When no contrast prism is in use, the slot for it under a microscope's objectives must be filled against dust and stray light, while an upright beam 14 mm across still passes. The slot is a level bore of 22 mm that crosses the beam: from the beam's axis it runs 14 mm to a flat blind end and 56 mm to its mouth, where a removable 4 mm guard plate has a window 14.6 mm wide and 6.4 mm high, centred on the bore. Users take off the guard and draw the filler out with their fingers; it rides up and down 10 mm with the focus, may be wiped with 70% ethanol, and 400 are made a year.

The filler is a round plug with a hole across it for the beam. Its body is 21.9 mm in diameter, 0.1 mm under the bore, and 69.8 mm long. That leaves 0.1 mm at the blind end and 0.1 mm at the guard, so the hole stays within 0.1 mm of the beam's axis along the slot.

The cross hole is 18 mm. It clears the 14 mm beam by 2 mm all round and leaves (21.9 − 18) / 2 = 1.95 mm of metal at each side.

A round plug could turn and cut the beam. Its grip, 14 mm wide, is therefore milled to 6 mm thick, parallel to the bore and square to the cross hole. It passes through the guard's 6.4 mm window, which keeps the hole upright, and stands 6 mm out for the fingers.

It is turned from aluminium, then milled and drilled. Black anodising resists ethanol and cuts reflections beside the beam.

CAD program (build123d, mm):

```python
"""Prism slider. The empty slider that closes the slot for a contrast prism.

Drawn on end: z runs along the level slot, from the beam's axis to the mouth, and the upright beam runs along y.
"""

from build123d import *

SUB = Mode.SUBTRACT


def start(axis, span):
    low, high = sorted(span)
    return {"X": Plane.YZ.offset(low), "Y": Plane.XZ.offset(-high), "Z": Plane.XY.offset(low)}[axis], high - low


def prism(axis, corners, span, r=0, mode=Mode.ADD, taper=0, at=Location()):
    """An outline across the axis, extruded over the span. A corner's third number is its radius."""
    plane, length = start(axis, span)
    with BuildSketch(plane) as outline:
        Polygon(*[c[:2] for c in corners], align=None)
        for corner in corners:
            if radius := (*corner[2:], r)[0]:
                fillet(outline.vertices().sort_by_distance(corner[:2])[0], radius)
    extrude(at * outline.sketch, length, dir=Plane(at * plane.location).z_dir, taper=taper, mode=mode)


def block(x, y, z, r=0, axis="Z", **how):
    """A box between limits (one number: that far to each side), its edges along the axis rounded."""
    x, y, z = [s if isinstance(s, tuple) else (-s, s) for s in (x, y, z)]
    u, v, span = {"X": (y, z, x), "Y": (x, z, y), "Z": (x, y, z)}[axis]
    prism(axis, [(u[0], v[0]), (u[1], v[0]), (u[1], v[1]), (u[0], v[1])], span, r, **how)


def rods(axis, centres, d, span, mode=Mode.ADD, taper=0):
    plane, length = start(axis, span)
    with BuildSketch(plane) as circles:
        with Locations(*centres):
            Circle(d / 2)
    extrude(circles.sketch, length, taper=taper, mode=mode)


def turned(*profile, at=(Location(),), mode=Mode.ADD):
    """A profile of (diameter, z) revolved about z."""
    with BuildSketch(Plane.XZ) as section:
        Polygon(*[(d / 2, z) for d, z in profile], align=None)
    add([place * Solid.revolve(section.sketch.face(), 360, Axis.Z) for place in at], mode=mode)


def stepped(z, *steps):
    """The profile of a solid of steps (diameter, up to z)."""
    profile = [(0, z)]
    for d, end in steps:
        profile += [(d, profile[-1][1]), (d, end)]
    return *profile, (0, profile[-1][1])


with BuildPart() as part:
    turned(*stepped(-13.9, (21.9, 55.9), (14, 66)))
    for y in (-9, 3):
        block(9, (y, y + 6), (55.9, 66), mode=SUB)
    rods("Y", [(0, 0)], 18, (-12, 12), SUB)

result = part.part
```
